- Job: the middle of a servomotor's frame. It holds the stator, joins the two end pieces and passes heat to air blown along it.
- Datum: front face and shaft axis. The rear piece seats at 202.5 mm.
- Stator: a steel ring closing to an effective 130.14 mm, 120 long, front face at 40.5; what stands out at its ends stays within 126 mm. It must not turn under 111 N m with the frame at up to 130 °C. A 3 mm pin at radius 64.2, 45°, clocks it.
- End pieces: plugs of 132.92 x 6 mm with O-rings; M6 screws at radius 76, 56° + 90°k in front; M5 at radius 75, 55° + 90°k behind; a 4 mm dowel each at radius 75, 35°.
- Customer's M10 screws with 18 mm washers stand outside, at radius 82.5 on the diagonals.
- Air shroud: M4 screws at x ±64, y ±49, 120 and 138 from the front.
- Flange in front: 142 mm square. 2,000 a year.

The outline has to hold end screws at radius 76 and still leave the diagonals free for 18 mm washers. A cross does that: 142 mm over the flats, arms 98 wide, inner corners filled by 5. The washers clear the recess floors by 0.3 mm.

This section is constant, so it is extruded in 6063-T6, sawn a little over length, then faced to 202.5 mm and bored from both ends. The pin's 3.6 mm groove comes with the profile.

The stator seat is 129.92 mm, 0.22 under the ring, with 6 mm of wall at the flats. Aluminium outgrows steel by about 1.5 µm/K here, so the nominal grip outlasts 130 °C. In front the bore steps down to 128 and stops the stack at 40.5 mm.

Both ends have a 133 H7 register, 6.5 deep, with a lead-in for the O-ring. All screw holes are blind. The outside is powder-coated.

The part in FreeCAD (millimetres):

```python
"""Housing. z runs from its front face toward the rear, and y is up.

Sizes that end in _AT are measured from the flange's mounting face, which lies FLANGE_T in front of the housing.
"""

import math
import FreeCAD as App
import Part
from FreeCAD import Vector

FRAME = 142
FLANGE_T = 11.5
FLANGE_SCREW_PCD = 152
FLANGE_SCREW_ANGLE = 56
EDGE_BREAK = 0.3  # on the edges that a hand meets and that have no bevel
REGISTER_D = 133
REGISTER_DEPTH = 6.5
ORING_LEAD, ORING_LEAD_L = 0.5, 1.2
ARM, ARM_BEVEL, ARM_FILL = 98, 4, 5  # the corners take M10 socket screws on ISO 7092 washers
SHIELD_AT = 214
HOUSING_L = SHIELD_AT - FLANGE_T
FRONT_BORE = 128  # its step stops the stator
KEY_GROOVE_D, KEY_GROOVE_ANGLE = 3.6, 45  # extruded, for the pin that clocks the stator
SHIELD_SCREW_PCD = 150
SHIELD_SCREW_ANGLE = 55
DOWEL_D = 4
DOWEL_ANGLE = 35
DOWEL_SUNK = 8
TAP_DRILL = {3: 2.5, 4: 3.3, 5: 4.2, 6: 5, 12: 10.2}
FLANGE_TAP = (6, 17, 20)
SHIELD_TAP = (5, 12, 15)
TAB_TAP = (4, 8.5, 11)
STATOR_OD = 130
RIM_FIT = 0.08
STATOR_SEAT_D = STATOR_OD - RIM_FIT
STACK_AT = 52
BACK_GROOVE_R = 64.2
PRESS_LEAD = 0.5
PRESS_LEAD_L = 1.5
TAB_SCREW_X = 64
TAB_SCREW_PITCH = 18
CLAMP_AT = 140.5


def polar(r, angle):
    return r * math.cos(math.radians(angle)), r * math.sin(math.radians(angle))


def turned_by(point, angle):
    x, y = point
    c, s = polar(1, angle)
    return x * c - y * s, x * s + y * c


def circle_of(pcd, first, count=4):
    return [polar(pcd / 2, first + 360 * k / count) for k in range(count)]


def cross_outline(across, arm, bevel, fill):
    """The frame's cross: four arms with bevelled edges and filled inner corners."""
    a, b = across / 2, arm / 2
    corner = [(a, b - bevel), (a - bevel, b), (b + fill, b), (b, b + fill), (b, a - bevel), (b - bevel, a)]
    return [turned_by(p, 90 * k) for k in range(4) for p in corner]


def half_section(points):
    """The face of a turned shape, from (radius, z) corners."""
    corners = [Vector(r, 0, z) for r, z in points]
    return Part.Face(Part.makePolygon(corners + corners[:1]))


def turn(points):
    return half_section(points).revolve(Vector(0, 0, 0), Vector(0, 0, 1), 360)


def register_bore(mouth, way):
    """The bore that takes a register, from z = mouth toward way."""
    r = REGISTER_D / 2
    return [(x, mouth + way * z) for x, z in [(0, 0), (r + ORING_LEAD, 0), (r, ORING_LEAD_L), (r, REGISTER_DEPTH), (0, REGISTER_DEPTH)]]


def drill_point(d, angle=140):
    return d / 2 / math.tan(math.radians(angle / 2))


def tapped_hole(thread, depth, drilled):
    """A blind tapped hole, from z = 0 down."""
    core = TAP_DRILL[thread]
    return turn([(0, 0), (thread / 2, 0), (thread / 2, -depth), (core / 2, -depth), (core / 2, -drilled), (0, -drilled - drill_point(core))])


def placed(shape, position, tilt=0):
    """A copy of the shape, tilted about x and moved to position."""
    placement = App.Placement(position, App.Rotation(Vector(1, 0, 0), tilt))
    return shape.transformed(placement.toMatrix())


FLANGE_SCREWS = circle_of(FLANGE_SCREW_PCD, FLANGE_SCREW_ANGLE)
SHIELD_SCREWS = circle_of(SHIELD_SCREW_PCD, SHIELD_SCREW_ANGLE)
DOWEL = polar(SHIELD_SCREW_PCD / 2, DOWEL_ANGLE)
TAB_SCREWS = [(side * TAB_SCREW_X, CLAMP_AT + end * TAB_SCREW_PITCH / 2) for side in (1, -1) for end in (-1, 1)]
STATOR_PIN = polar(BACK_GROOVE_R, KEY_GROOVE_ANGLE)
HOUSING_OUTLINE = cross_outline(FRAME, ARM, ARM_BEVEL, ARM_FILL)

seat, step = STATOR_SEAT_D / 2, STACK_AT - FLANGE_T
mouth = HOUSING_L - REGISTER_DEPTH

outline = [Vector(x, y, 0) for x, y in HOUSING_OUTLINE]
housing = Part.Face(Part.makePolygon(outline + outline[:1])).extrude(Vector(0, 0, HOUSING_L))
# the four flats, where they meet the flange's rim
rim = [e for e in housing.Edges if abs(e.CenterOfMass.z) < 1e-4 and abs(e.Length - (ARM - 2 * ARM_BEVEL)) < 1e-3]
housing = housing.makeChamfer(EDGE_BREAK, rim)

cuts = [Part.makeCylinder(KEY_GROOVE_D / 2, HOUSING_L, Vector(*STATOR_PIN, 0))]
# stator seat with its step, and a register bore at each end
cuts.append(turn([(0, 0), (FRONT_BORE / 2, 0), (FRONT_BORE / 2, step), (seat, step), (seat, mouth - PRESS_LEAD_L),
                  (seat + PRESS_LEAD, mouth), (0, mouth)]))
cuts.append(turn(register_bore(0, 1)))
cuts.append(turn(register_bore(HOUSING_L, -1)))
cuts += [placed(tapped_hole(*FLANGE_TAP), Vector(x, y, 0), 180) for x, y in FLANGE_SCREWS]
cuts += [placed(tapped_hole(*SHIELD_TAP), Vector(x, y, HOUSING_L)) for x, y in SHIELD_SCREWS]
cuts += [Part.makeCylinder(DOWEL_D / 2, DOWEL_SUNK + 1, Vector(*DOWEL, z)) for z in (0, HOUSING_L - DOWEL_SUNK - 1)]
# the shroud's tabs are screwed to the floors of the upper recesses; its brackets to the lower ones
cuts += [placed(tapped_hole(*TAB_TAP), Vector(x, side * ARM / 2, z - FLANGE_T), -side * 90) for side in (1, -1) for x, z in TAB_SCREWS]

for tool in cuts:
    housing = housing.cut(tool)

result = housing.removeSplitter()
Part.show(result)
```
